A robot vacuum's front bumper slides back 4 mm when it hits something. Your part joins it from below and keeps it on the chassis's nose.

All sizes are in mm from the robot's middle on the floor, X forward. The bumper's six bosses end at z 16.7, on radius 167 at y ±35, ±80 and ±140, with 1.75 pilot holes. Its wall's inner face is at radius 170. In use the bumper sinks 0.4 from the heights given here, until its flange rests on the top shell's ledge. The nose's floor reaches out to radius 160, from z 15.3 to 18.3. Two slots in it at y ±22, 5.3 wide and from x 147 to 156, set the travel. Brush shafts, 6 thick, stand at (93, ±121).

Stay above z 12.7, so that a door sill passes. A slightly warped bumper must still slide. Someone may lift the whole robot by the bumper: 38 N. 60,000 a year.

One curved ABS strip, 1.5 mm thick, runs from radius 156 to 169.8 and 59° to each side. At rest it reaches 4 mm under the nose. Its underside is at z 13.2 and sinks with the bumper to 12.8, so it clears the sill's limit by 0.1 mm. At z 13 it would sink to 12.6, miss the limit by 0.1 mm and could catch.

Two 5 mm pegs run in the slots with about 0.2 mm on each side, and the slots' ends stop them. Only the shoulders round these pegs come within 0.35 mm of the nose. The rest keeps 0.6 mm, so a warped bumper isn't pinched.

Raised pads meet the six bosses. The screw heads sink into cups from below, under a 1.6 mm seat. Round notches of 16 mm still clear the brush shafts by 1 mm at full travel.

If the two middle screws share the lift, each takes 19 N, 7 mm outside the nose's edge. Over some 16 mm of strip this is 133 N mm / 6 mm³ = 22 MPa, which ABS stands. The pegs are cored from below against sink marks.

The model, in FreeCAD:

```python
"""Bumper retainer. Slides under the chassis's nose."""

import math
import FreeCAD as App
import Part
from FreeCAD import Vector

WALL = 3.0  # the chassis's floor
DRAFT = 1.0
SMALL = 2.2  # thread-forming screws
CLEAR = {SMALL: 2.6}
LEFT, RIGHT = 1, -1
SIDES = (LEFT, RIGHT)
NOSE_Z = 15.3
NOSE_TOP = NOSE_Z + WALL
RETAINER_Z, RETAINER_T, RETAINER_PEG, RETAINER_PEG_D = 13.2, 1.5, (153.5, 22), 5  # it sinks 0.4 in use, and still passes a sill of 12.7
RETAINER_SEAT, RETAINER_TOP = 15.1, 16.7  # its screws' heads are sunk in cups
RETAINER_SCREWS = [(round(math.sqrt(167**2 - y * y), 1), side * y) for y in (35, 80, 140) for side in SIDES]
BRUSH_X = 93
BRUSH_Y = 121

UP = Vector(0, 0, 1)


def rect(x0, x1, y0, y1, z):
    points = [(x0, y0), (x1, y0), (x1, y1), (x0, y1), (x0, y0)]
    return Part.makePolygon([Vector(x, y, z) for x, y in points])


def both_sides(points):
    """The left half of an outline, closed by its mirror image."""
    return [*points, *((x, -y) for x, y in reversed(points) if y)]


def inset(z0, z1):
    """How far a drafted wall leans in between two heights."""
    return (z1 - z0) * math.tan(math.radians(DRAFT))


def tapered_disc(diameter, z0, z1, angle=360):
    """The disc at z0, narrowing by the draft angle on its way to z1."""
    radius = diameter / 2
    return Part.makeCone(radius, radius - inset(z0, z1), z1 - z0, Vector(0, 0, z0), UP, angle)


def turned(r0, r1, z0, z1, start, end):
    """A flat ring about Z from one angle to another."""
    outer = Part.makeCylinder(r1, z1 - z0, Vector(0, 0, z0), UP, end - start)
    inner = Part.makeCylinder(r0, z1 - z0, Vector(0, 0, z0), UP, end - start)
    return outer.cut(inner).rotated(Vector(0, 0, 0), UP, start)


def retainer_cup(reach):
    """The room for a screw's head; it is open outward."""
    d = inset(RETAINER_Z, RETAINER_SEAT)
    back = tapered_disc(4.8, RETAINER_Z, RETAINER_SEAT, 180).rotated(Vector(0, 0, 0), UP, 90)
    front = Part.makeLoft([
        rect(0, reach, -2.4, 2.4, RETAINER_Z),
        rect(0, reach - d, -2.4 + d, 2.4 - d, RETAINER_SEAT),
    ], True, True)
    return back.fuse(front).removeSplitter()


def screw_pad():
    top = RETAINER_Z + RETAINER_T
    d = inset(top, RETAINER_TOP)
    return Part.makeLoft([
        rect(-2.9, 2.6, -4, 4, top),
        rect(-2.9 + d, 2.6 - d, -4 + d, 4 - d, RETAINER_TOP),
    ], True, True)


RETAINER_AT = [
    App.Placement(Vector(x, y, 0), App.Rotation(UP, math.degrees(math.atan2(y, x))))
    for x, y in RETAINER_SCREWS
]

(peg_x, peg_y), top = RETAINER_PEG, RETAINER_Z + RETAINER_T
ring = turned(156, 169.8, RETAINER_Z, top, -59, 59)
pads, pockets = [], []

outline = [Vector(x, y, RETAINER_Z) for x, y in both_sides([(-2.5, 3), (3.5, 14), (7, 14)])]
web = Part.Face(Part.makePolygon(outline + outline[:1])).extrude(Vector(0, 0, RETAINER_T))
# only these shoulders guide it, so a warped bumper isn't pinched
shoulder = Part.makeCylinder(4, NOSE_Z - 0.35 - RETAINER_Z, Vector(0, 0, RETAINER_Z))
peg = tapered_disc(RETAINER_PEG_D, top, NOSE_TOP + 0.5)
bore = tapered_disc(1.8, RETAINER_Z, NOSE_TOP - 1)
for side in SIDES:
    at = Vector(peg_x, side * peg_y, 0)
    pads += [s.translated(at) for s in (web, shoulder, peg)]
    pockets.append(bore.translated(at))
    pockets.append(Part.makeCylinder(8, RETAINER_T, Vector(BRUSH_X, side * BRUSH_Y, RETAINER_Z)))

pad = screw_pad()
cup = retainer_cup(4)
hole = Part.makeCylinder(CLEAR[SMALL] / 2, RETAINER_TOP - RETAINER_SEAT, Vector(0, 0, RETAINER_SEAT))
for at in RETAINER_AT:
    pads.append(pad.transformed(at.toMatrix()))
    pockets += [s.transformed(at.toMatrix()) for s in (cup, hole)]

retainer = ring.multiFuse(pads).removeSplitter()
for pocket in pockets:
    retainer = retainer.cut(pocket)

result = retainer.removeSplitter()
Part.show(result)
```
